The rear grip of an airbrush covers its needle mechanism and carries the screw that limits the stroke. From the barrel's rear face as datum, the barrel offers an M8 x 0.5 thread that is free for 9.6 mm forward. Rearward, the handle must clear a 5.6 mm case up to 6.2 and a 5.4 mm nut up to 18.5. The limit screw has an M5 x 0.5 thread from 33.5 to 42.6, then a 5.3 mm shank with a 3.5 x 1 mm O-ring on a 3.8 mm root at 45 to 46.5; it winds 2.3 mm forward, and its knob then stands at 52.2. A 50 N knock can hit the tail, users unscrew the handle by hand, and it should be light and pink. That's 200,000 handles a year.

Aluminium 6061-T6 is light, turns well and can be anodised pink. The threads are masked so that the coating doesn't tighten them.

The grip is 50.9 mm long, which stays clear of the knob when the screw is wound in. It tapers from 9.6 to 7.6 mm. A knurled ring at the front, 10.5 mm across, is there for unscrewing.

A 6 mm bore from the front clears the case and nut. From the tail, a 5.4 mm bore squeezes the limit screw's O-ring by about a sixth, enough to hold a setting. The M5 thread between them is 6.4 mm long.

The weak place is the thread relief at the barrel, 7.3 mm outside and 6 mm inside. A 50 N knock gives 50 × 52.1 / 20.8 = about 125 MPa there, under half of the alloy's yield strength.

CAD program (FreeCAD, mm):

```python
"""Handle. Z runs rearward from the front end of its M8 thread; the barrel's rear face is at Z = 9.2."""

import FreeCAD as App
import Part
from FreeCAD import Vector
from math import cos, radians, sin, tan


def rise(d, z, edge=0.2):
    """The chamfered front end of a diameter."""
    return [(d - 2 * edge, z), (d, z + edge)]


def fall(d, z, edge=0.2):
    """The chamfered rear end of a diameter."""
    return [(d, z - edge), (d - 2 * edge, z)]


def taper_length(d, end_d, point):
    """The length over which a drill's point narrows from one diameter to another."""
    return (d - end_d) / 2 / tan(radians(point / 2))


LEAD = 0.35  # chamfer that starts a fine thread
KNURL_DEPTH = 0.25  # of the straight knurl
HANDLE_SHOULDER = 9.2
HANDLE_L = HANDLE_SHOULDER + 50.9
HANDLE_THREAD_D = 8
HANDLE_RELIEF_D, HANDLE_RELIEF_L = 7.3, 1.2
HANDLE_KNURL_D, HANDLE_KNURL_L, HANDLE_KNURL_TEETH = 10.5, 3.1, 38
HANDLE_KNURL_END = HANDLE_SHOULDER + HANDLE_KNURL_L
HANDLE_END_D, HANDLE_ROUND = 6.2, 0.7  # rear face and the radius of its edge
HANDLE_FRONT = [*rise(HANDLE_THREAD_D, 0, LEAD), (HANDLE_THREAD_D, HANDLE_SHOULDER), *rise(HANDLE_KNURL_D, HANDLE_SHOULDER, 0.25)]
HANDLE_REAR = [*fall(HANDLE_KNURL_D, HANDLE_KNURL_END, 0.25), (9.6, HANDLE_KNURL_END), (7.6, HANDLE_L - HANDLE_ROUND)]

# Bores, with depths from the rear face
HANDLE_TAIL_D, HANDLE_TAIL_DEPTH = 5.4, 10.7
HANDLE_STEP_D, HANDLE_STEP_DEPTH = 5.2, 11.2
HANDLE_TAP_D, HANDLE_TAP_DEPTH = 5, 17.6
HANDLE_ROOM_D, HANDLE_ROOM_POINT = 6, 118  # point: the drill's angle
HANDLE_MOUTH_D, HANDLE_MOUTH_POINT = HANDLE_TAIL_D + 0.3, 60  # the cone that eases the limit screw's O-ring into the bore

# Turned outside, with a rounded rear edge
end_r = HANDLE_END_D / 2
points = [Vector(0, 0, 0)] + [Vector(d / 2, 0, z) for d, z in HANDLE_FRONT + HANDLE_REAR]
rear_edge = Part.Arc(
    points[-1],
    Vector(end_r + HANDLE_ROUND * cos(radians(45)), 0, HANDLE_L - HANDLE_ROUND + HANDLE_ROUND * sin(radians(45))),
    Vector(end_r, 0, HANDLE_L),
).toShape()
closing = Part.makePolygon([Vector(end_r, 0, HANDLE_L), Vector(0, 0, HANDLE_L), Vector(0, 0, 0)])
outline = Part.Wire(Part.makePolygon(points).Edges + [rear_edge] + closing.Edges)
handle = Part.Face(outline).revolve(Vector(0, 0, 0), Vector(0, 0, 1), 360)

# Thread relief
relief_start = Vector(0, 0, HANDLE_SHOULDER - HANDLE_RELIEF_L)
relief = Part.makeCylinder(HANDLE_KNURL_D / 2, HANDLE_RELIEF_L, relief_start).cut(
    Part.makeCylinder(HANDLE_RELIEF_D / 2, HANDLE_RELIEF_L, relief_start)
)
handle = handle.cut(relief).removeSplitter()

# Bore: room at the front, then the tap, step and tail up to the eased mouth
room_end = HANDLE_L - HANDLE_TAP_DEPTH
bore_outline = [
    (0, 0),
    (HANDLE_ROOM_D, 0),
    (HANDLE_ROOM_D, room_end),
    (HANDLE_TAP_D, room_end + taper_length(HANDLE_ROOM_D, HANDLE_TAP_D, HANDLE_ROOM_POINT)),
    (HANDLE_TAP_D, HANDLE_L - HANDLE_STEP_DEPTH),
    (HANDLE_STEP_D, HANDLE_L - HANDLE_STEP_DEPTH),
    (HANDLE_STEP_D, HANDLE_L - HANDLE_TAIL_DEPTH),
    (HANDLE_TAIL_D, HANDLE_L - HANDLE_TAIL_DEPTH),
    (HANDLE_TAIL_D, HANDLE_L - taper_length(HANDLE_MOUTH_D, HANDLE_TAIL_D, HANDLE_MOUTH_POINT)),
    (HANDLE_MOUTH_D, HANDLE_L),
    (0, HANDLE_L),
    (0, 0),
]
bore_wire = Part.makePolygon([Vector(d / 2, 0, z) for d, z in bore_outline])
bore = Part.Face(bore_wire).revolve(Vector(0, 0, 0), Vector(0, 0, 1), 360)
handle = handle.cut(bore)

# Straight knurl
knurl_r = HANDLE_KNURL_D / 2
flute_wire = Part.makePolygon([
    Vector(knurl_r + KNURL_DEPTH, 0, HANDLE_SHOULDER),
    Vector(knurl_r, KNURL_DEPTH, HANDLE_SHOULDER),
    Vector(knurl_r - KNURL_DEPTH, 0, HANDLE_SHOULDER),
    Vector(knurl_r, -KNURL_DEPTH, HANDLE_SHOULDER),
    Vector(knurl_r + KNURL_DEPTH, 0, HANDLE_SHOULDER),
])
flute = Part.Face(flute_wire).extrude(Vector(0, 0, HANDLE_KNURL_L))
flutes = [
    flute.rotated(Vector(0, 0, 0), Vector(0, 0, 1), i * 360 / HANDLE_KNURL_TEETH)
    for i in range(HANDLE_KNURL_TEETH)
]
handle = handle.cut(flutes)

result = handle
Part.show(result)
```
